- Holds a round sensor board square and central above a code disc on a motor's shaft.
- Datum: the motor's rear face, z = 0, rearward positive.
- On that face: a round pilot 59.97 mm across and 2 mm high, true to the shaft, and three M3 threads on a 68 mm circle at 30°, 150° and 270°.
- Code disc: 50 mm across, turning at up to 5,000 rpm, its read face at z = 9.
- Board: 76 mm across, 1.6 mm thick, with holes on the same 68 mm circle. Its sensor stands 1.2 mm out towards the disc and reads at a gap of about 1.3 mm.
- A cover leaves 80 mm clear all round.
- 3,000 a year, dry, at up to 100 °C.

What counts here is that the board sits parallel to the motor's face and central to the shaft. A turned ring gives both. Its pilot bore, board seat and rim are cut in one chucking, which keeps the board central. The ring is then turned round and its foot faced with the rim's end flat against a stop, which keeps the seat parallel to the motor's face. Starting from 6061-T6 tube saves boring out a solid bar.

The seat height follows from the stack: 9 + 1.3 + 1.2 = 11.5 mm. A rim 1 mm higher surrounds the board with a bore of 76.2 mm, so the board can shift by only 0.1 mm from centre.

The bore is 60 mm. It fits the pilot with 0.03 mm of play and leaves 5 mm all round the disc. The outside is 79 mm, which clears the cover and leaves 1.4 mm of rim.

Three 3.4 mm holes let long M3 screws pass through board and ring into the motor's face. One set of screws holds both, and the ring needs no threads.

CAD program (build123d, mm):

```python
"""Encoder base."""

from math import cos, radians, sin
from build123d import *

LEAD_IN = 0.5
ENCODER_PILOT_D = 60
BASE_D, BASE_H, BASE_RIM = 79, 11.5, 1
BOARD_D = 76
BOARD_PCD = 68
BOARD_ANGLES = (30, 150, 270)
CLEAR = {3: 3.4, 4: 4.5, 5: 5.5, 6: 6.6}


def polar(radius, angle):
    return radius * cos(radians(angle)), radius * sin(radians(angle))


def circle_of(diameter, angles=(45, 135, 225, 315)):
    return [polar(diameter / 2, a) for a in angles]


def half_section(points):
    """The section of a round piece, from (radius, z) corners; a third number rounds that corner."""
    with BuildSketch(Plane.XZ) as section:
        with BuildLine():
            Polyline(*[p[:2] for p in points], close=True)
        make_face()
        for corner in (p for p in points if len(p) > 2):
            fillet(section.vertices().sort_by_distance(corner[:2])[0], corner[2])
    return section.sketch


BASE_INSIDE = [(BOARD_D / 2 + 0.4, BASE_H + BASE_RIM), (BOARD_D / 2 + 0.1, BASE_H + BASE_RIM - 0.3), (BOARD_D / 2 + 0.1, BASE_H), (ENCODER_PILOT_D / 2, BASE_H),
               (ENCODER_PILOT_D / 2, LEAD_IN), (ENCODER_PILOT_D / 2 + LEAD_IN, 0)]
BOARD_SCREWS = circle_of(BOARD_PCD, BOARD_ANGLES)

with BuildPart() as base:
    revolve(half_section([(BASE_D / 2, 0), (BASE_D / 2, BASE_H + BASE_RIM), *BASE_INSIDE]), Axis.Z)
    with Locations(*BOARD_SCREWS):
        Hole(CLEAR[3] / 2)

result = base.part
```
